The lower end of a door's pull grip meets the door here. The plate seats the grip's post, spreads its clamping force on the door and dresses the spot.

Datum: the bolt's axis at the door's outside face, mm.
- Post: oval, 12.4 wide and 16 high, ending 9.5 off the door and growing slightly outwards. It is tapped M6.
- An M6 bolt from indoors, through an 8 mm hole in the door, pulls post and plate to the door.
- The grip's upper end is bolted to a plate of its own, 178 above.
- The post must not turn or shift sideways when the grip is pulled with 500 N.
- Below the post the grip hangs 19 off the door; stay under it.
- At most 45 to the side, towards the door's edge.
- Style: traditional, with arched ends and a moulded edge.
- Rain and sun, -30 to 60 °C.

Quantity: 150,000 a year.

A moulded edge and a hollow back at this volume mean a zinc die-casting, plated, darkened and lacquered.

The plate is 52 mm wide and 82.5 mm high, 9 mm thick at its face, with a low oval swell to 11.5 mm. Its centre lies 7.5 mm below the bolt. The edge rises in an ogee, and the back is cored to walls near 2 mm, with 1.3 mm left at the socket's lower end.

The post stands in an oval socket with 0.2 mm of play round its end. The oval alone would let post and plate turn about 6° against each other; the grip's upper end, bolted 178 mm higher, keeps the post from turning. The plate must be set upright before the bolt is tightened. The socket widens outwards, to guide the post in and release the die. Its floor is 2 mm thick at z 9.5.

The bolt's pull would bend that floor into the hollow, so an 11 mm column runs from it down to the door, round a 6.6 mm hole. Column and outer rim both stand on the door. The hole is wider at the door end, for draft, which also helps the bolt to enter.

The part in CadQuery (millimetres):

```python
"""Foot plate.

The origin is the plate's centre at the door's outside face, 7.5 below the bolt; y points up, z away from the door.
FOOT_Y and FOOT_BOLT_Y are the heights of plate and bolt from the latch spindle's axis, further up the door.
"""

import cadquery as cq
from math import cos, pi, radians, sin, sqrt, tan

WALL = 2
DRAFT = 1
FOOT_PLATE = (52, 69.5, 37, 6.5, 0, 9)
OGEE = [(0.1, 0.2), (0.5, 0.31), (1.4, 0.4), (2.6, 0.49), (3.7, 0.63), (4.5, 0.8), (5.3, 0.93), (6.5, 1)]  # inset, share of the height
FOOT_Y = -239.5
FOOT_SWELL = (15, 26, 2.5)
FOOT_POST, FOOT_SEAT, FOOT_BOLT_Y = (8, 6.2), 9.5, -232


def boss(d, y, root, end, draft=DRAFT):
    """A boss or cored hole, d across at its end and wider toward its root."""
    high = abs(end - root)
    return cq.Solid.makeCone(d / 2 + high * tan(radians(draft)), d / 2, high, cq.Vector(0, y, root), cq.Vector(0, 0, end - root))


def cartouche(plate, inset, z):
    w, h, chord, rise, y, _ = plate
    r = (chord**2 / 4 + rise**2) / (2 * rise)
    x, top, half = w / 2 - inset, h / 2 - inset, sqrt((r - inset) ** 2 - (r - rise - inset) ** 2)
    outline = (
        cq.Workplane("XY", origin=(0, y, z))
        .moveTo(half, top)
        .threePointArc((0, top + rise), (-half, top))
        .lineTo(-x, top)
        .lineTo(-x, -top)
        .lineTo(-half, -top)
        .threePointArc((0, -top - rise), (half, -top))
        .lineTo(x, -top)
        .lineTo(x, top)
        .close()
        .val()
    )
    section = cq.Face.makeFromWires(outline)
    return section.fillet2D(1.2, section.Vertices()).outerWire()


def plinth(plate):
    steps = [cartouche(plate, inset, share * plate[5]) for inset, share in OGEE]
    foot = cq.Solid.makeLoft([cartouche(plate, 0, 0), steps[0]])
    return cq.Workplane(obj=foot).union(cq.Workplane(obj=cq.Solid.makeLoft(steps)))


def plinth_room(plate, rim=WALL):
    high = plate[5]
    sections = [cartouche(plate, inset, z) for inset, z in ((rim, 0), (rim + 0.3, 0.2 * high), (5.2, 0.45 * high), (7, high - WALL))]
    return cq.Workplane(obj=cq.Solid.makeLoft(sections, True))


def swell(size, y, z, less=0):
    """The cap of a spheroid that rises out of a plate's face at z."""
    half, long, high = size
    r = (half**2 + high**2) / (2 * high)
    spheroid = (
        cq.Workplane("YZ", origin=(0, y, z + high - r))
        .ellipseArc(long * r / half - less, r - less, 180, 360, startAtCurrent=False)
        .close()
        .revolve(360, (0, 0), (1, 0))
    )
    above = cq.Workplane("XY", origin=(0, y, z - less - 0.5)).rect(200, 200).extrude(r)
    return spheroid.intersect(above)


def oval(y, z, wide, thick):
    """A level elliptical section; wide lies along Y."""
    points = [cq.Vector(-thick * sin(k * pi / 6), y + wide * cos(k * pi / 6), z) for k in range(12)]
    return cq.Wire.assembleEdges([cq.Edge.makeSpline(points, periodic=True, parameters=list(range(13)))])


def socket(y, seat, wide, long):
    """The recess that a root of the grip stands in."""
    sections = [oval(y, seat + z, long + more, wide + more) for z, more in ((0, 0.2), (10, 0.9))]
    return cq.Workplane(obj=cq.Solid.makeLoft(sections))


face, y = FOOT_PLATE[5], FOOT_BOLT_Y - FOOT_Y

room = (
    swell(FOOT_SWELL, 0, face, WALL)
    .cut(cq.Workplane(obj=boss(2 * FOOT_POST[0] + 3, y, face + 1, FOOT_SEAT - WALL)))
    .union(plinth_room(FOOT_PLATE))
)

result = (
    plinth(FOOT_PLATE)
    .union(swell(FOOT_SWELL, 0, face))
    .cut(room)
    .union(cq.Workplane(obj=boss(11, y, FOOT_SEAT - 1, 0)))
    .cut(cq.Workplane(obj=boss(6.6, y, 0, face + FOOT_SWELL[2])))
    .cut(socket(y, FOOT_SEAT, FOOT_POST[1], FOOT_POST[0]))
)
```
